- Shell of a fibre-optic plug, 150,000 a year, up to 55 °C. x runs back from its tip, mm.
- Port: nose 9.54 × 4.94; top key 2.5 × 0.65, ending at x = 7. Two side hooks need channels 3.0 high; they catch at x = 8 in a neck 8.44 wide, free to x = 10, and must cam out on unplugging.
- Ferrule 6.4 × 2.5; shoulder 7.0 × 3.0 rests at x = 5, floats when pushed back 0.64.
- Sliding sleeve, bore 9.74 × 5.8: four barbs (1.1 wide, 2.4 long, y = ±2, reaching z = ±2.5) stop forward at x = 10.5; an inner step stops at x = 19.4 after 2.8 of travel.
- Two springs, 1.4 across, at y = ±4.85, ending at x = 19.9.
- Rear body: spigot 7.38 × 3.48 at x = 19.2, widening 0.5° a side; head at x = 23.95; two arms 3.0 high hook at x = 12.3, raked 10°, pulling 60 N.

Nearly every face here meets something, so the work is in fitting them into one mouldable piece. I use PBT with 30% glass for stiffness at 55 °C. Two cores meet at the ferrule's step, and two side actions form the channels, spring grooves and latch windows.

The catch ridges stand 0.55 mm high, with a 1.2 mm ramp in front and a 45° back that cams the hooks out. The ferrule's step has tapered walls: 0.05 mm of play a side at rest, at least 0.1 once it is pushed back. Behind it the bore starts at 7.2 × 3.3 and widens 0.5° a side, matching the spigot.

The body grows to 5.6 mm high behind a ramp that lifts the sleeve's barbs into grooves 0.4 deep. A block 10.5 wide from x = 19.4 stops the sleeve and seats the springs. The thinnest wall, between spring groove and bore, is 0.38 mm. The windows are raked like the hooks, so 60 N pulls them in.

The model, in CadQuery:

```python
"""Housing."""

from math import radians, tan
import cadquery as cq

DRAFT, PLAY, SLIDE_PLAY, CORNER = 0.5, 0.2, 0.3, 0.3
FERRULE_X, FERRULE_L, FERRULE_W, FERRULE_H = -1.0, 8.0, 6.4, 2.5
SHOULDER_L, SHOULDER_W, SHOULDER_H = 2.0, 7.0, 3.0
FERRULE_END = FERRULE_X + FERRULE_L
STEP_X = FERRULE_END - SHOULDER_L
NOSE_W = 9.54
NOSE_H = 4.94
NECK_W = 8.44
CATCH_X = 8.0
CHANNEL_H, RIDGE_X, RIDGE_RAMP = 3.0, 5.0, 1.2
KEY_W, KEY_H, KEY_X, KEY_END = 2.5, 0.65, 0.4, 7.0
BODY_X, BODY_RAMP, BLOCK_X = 10.0, 1.2, 19.4
BLOCK_W, BODY_H, FLANGE_X, HOUSING_L = 10.5, 5.6, 22.8, 23.8
BORE_X, BORE_W, BORE_H, BORE_R = 5.6, 7.2, 3.3, 0.1
SLEEVE_X = 7.4
SLEEVE_L = 12.5
SLEEVE_H = 7.6
CROWN = 0.35
STROKE = 2.8
LEAD_ANGLE = 30
LUG_X = 10.5
LUG_H = 1.2
BARB_Y = 2.0
BARB_W = 1.1
BARB_L = 2.4
BARB_H = 0.4
RETURN_Y = 4.85
RETURN_D = 1.4
SLEEVE_END = SLEEVE_X + SLEEVE_L
SPACER_END = 10.0
FLOAT = 1.2
SPIGOT_PLAY = 0.06
ARM_T = 0.95
LATCH_X = 12.3
LATCH_RAKE = 10
HEAD_W = 10.0
HEAD_H = 7.2
ARM_X = SPACER_END + FLOAT
ARM_IN = BORE_W / 2 - ARM_T


def across(x):
    return cq.Workplane("YZ", origin=(x, 0, 0))


def rect(w, h, r):
    return cq.Sketch().rect(w, h).vertices().fillet(r)


def barrel(w, h):
    """A section with flat top and bottom and crowned sides."""
    corner = w / 2 - CROWN * (h / SLEEVE_H) ** 2
    return (
        cq.Sketch()
        .arc((corner, -h / 2), (w / 2, 0), (corner, h / 2))
        .segment((corner, h / 2), (-corner, h / 2))
        .arc((-corner, h / 2), (-w / 2, 0), (-corner, -h / 2))
        .segment((-corner, -h / 2), (corner, -h / 2))
        .assemble()
        .vertices()
        .fillet(CORNER)
    )


def run(section, x0, x1, draft=0):
    """Extrudes a section from x0 to x1; with draft it widens on its way."""
    plane = cq.Plane(origin=(x0, 0, 0), xDir=(0, 1, 0), normal=(x1 - x0, 0, 0))
    return cq.Workplane(plane).placeSketch(section).extrude(abs(x1 - x0), taper=-draft)


def blend(section0, x0, section1, x1):
    """Lofts from one section at x0 to another at x1."""
    return across(x0).placeSketch(section0, section1.moved(cq.Location((0, 0, x1 - x0)))).loft()


def spigot(x):
    """The rear body's section at x: a close fit in the housing's drafted bore."""
    grown = 2 * (x - BORE_X) * tan(radians(DRAFT)) - SPIGOT_PLAY
    return rect(BORE_W + grown, BORE_H + grown, CORNER)


def housing_bore():
    """Ferrule window, a step whose tapered walls centre the ferrule and let it float when mated, and the rear body's socket."""
    room = rect(BORE_W, BORE_H, BORE_R)
    step = rect(SHOULDER_W + PLAY / 2, SHOULDER_H + PLAY / 2, BORE_R)
    return (
        run(rect(FERRULE_W + SLIDE_PLAY, FERRULE_H + SLIDE_PLAY, BORE_R), STEP_X, 0, draft=DRAFT)
        .union(blend(step, STEP_X, room, BORE_X))
        .union(run(room, BORE_X, HOUSING_L, draft=DRAFT))
        .union(run(spigot(HOUSING_L), HOUSING_L - CORNER, HOUSING_L, draft=LEAD_ANGLE))
    )


def on_latch(y):
    """A point on the raked face where hook and window meet: a pull draws the hook deeper in."""
    return LATCH_X + (y - BORE_W / 2) * tan(radians(LATCH_RAKE)), y


rise, nose, body = (NOSE_W - NECK_W) / 2, rect(NOSE_W, NOSE_H, CORNER + PLAY), rect(NOSE_W, BODY_H, CORNER + PLAY)

key = (
    cq.Workplane("XZ", origin=(0, 0, NOSE_H / 2))
    .polyline([(KEY_X, 0), (KEY_END, 0), (KEY_END, KEY_H), (KEY_X + 2 * KEY_H, KEY_H)])
    .close()
    .extrude(KEY_W / 2, both=True)
)

# channels for the receptacle's hooks, parted by the catch ridge
channels = (
    cq.Workplane("XY", origin=(0, NECK_W / 2, 0))
    .polyline([(0, 0), (RIDGE_X, 0), (RIDGE_X + RIDGE_RAMP, rise), (0, rise)])
    .close()
    .polyline([(CATCH_X - rise, rise), (CATCH_X, 0), (BODY_X, 0), (BODY_X, rise)])
    .close()
    .extrude(CHANNEL_H / 2, both=True)
)

# open grooves, as far as the sleeve covers; its springs lie here at free length
grooves = (
    across(BODY_X)
    .pushPoints([(-RETURN_Y, 0), (RETURN_Y, 0)])
    .slot2D(LUG_H + 2 * PLAY, RETURN_D + PLAY / 2, 90)
    .extrude(SLEEVE_END - BODY_X)
    .union(
        across(BODY_X)
        .pushPoints([(-RETURN_Y - RETURN_D / 2, 0), (RETURN_Y + RETURN_D / 2, 0)])
        .rect(RETURN_D, LUG_H + 2 * PLAY)
        .extrude(SLEEVE_END - BODY_X)
    )
)

# windows for the snap arms
windows = (
    cq.Workplane("XY")
    .polyline([(ARM_X - PLAY, ARM_IN), on_latch(ARM_IN), on_latch(BLOCK_W / 2), (ARM_X - PLAY, BLOCK_W / 2)])
    .close()
    .extrude(BORE_H / 2, both=True)
)

# grooves for the sleeve's barbs
barb_grooves = (
    across(LUG_X)
    .rarray(2 * BARB_Y, BODY_H, 2, 2)
    .rect(BARB_W + 2 * PLAY, 2 * BARB_H)
    .extrude(BARB_L + STROKE + PLAY)
)

housing = (
    run(nose, 0, BODY_X - BODY_RAMP)
    .faces("<X")
    .edges()
    .chamfer(CORNER)
    .union(blend(nose, BODY_X - BODY_RAMP, body, BODY_X))  # ramp that lifts the sleeve's barbs
    .union(run(body, BODY_X, BLOCK_X))
    .union(run(barrel(BLOCK_W, BODY_H), BLOCK_X, FLANGE_X))
    .union(run(barrel(HEAD_W, HEAD_H), FLANGE_X, HOUSING_L))
    .union(key)
    .cut(channels)
    .cut(channels.mirror("XZ"))
    .cut(housing_bore())
    .cut(grooves)
    .cut(windows)
    .cut(windows.mirror("XZ"))
    .cut(barb_grooves)
)

result = housing
```
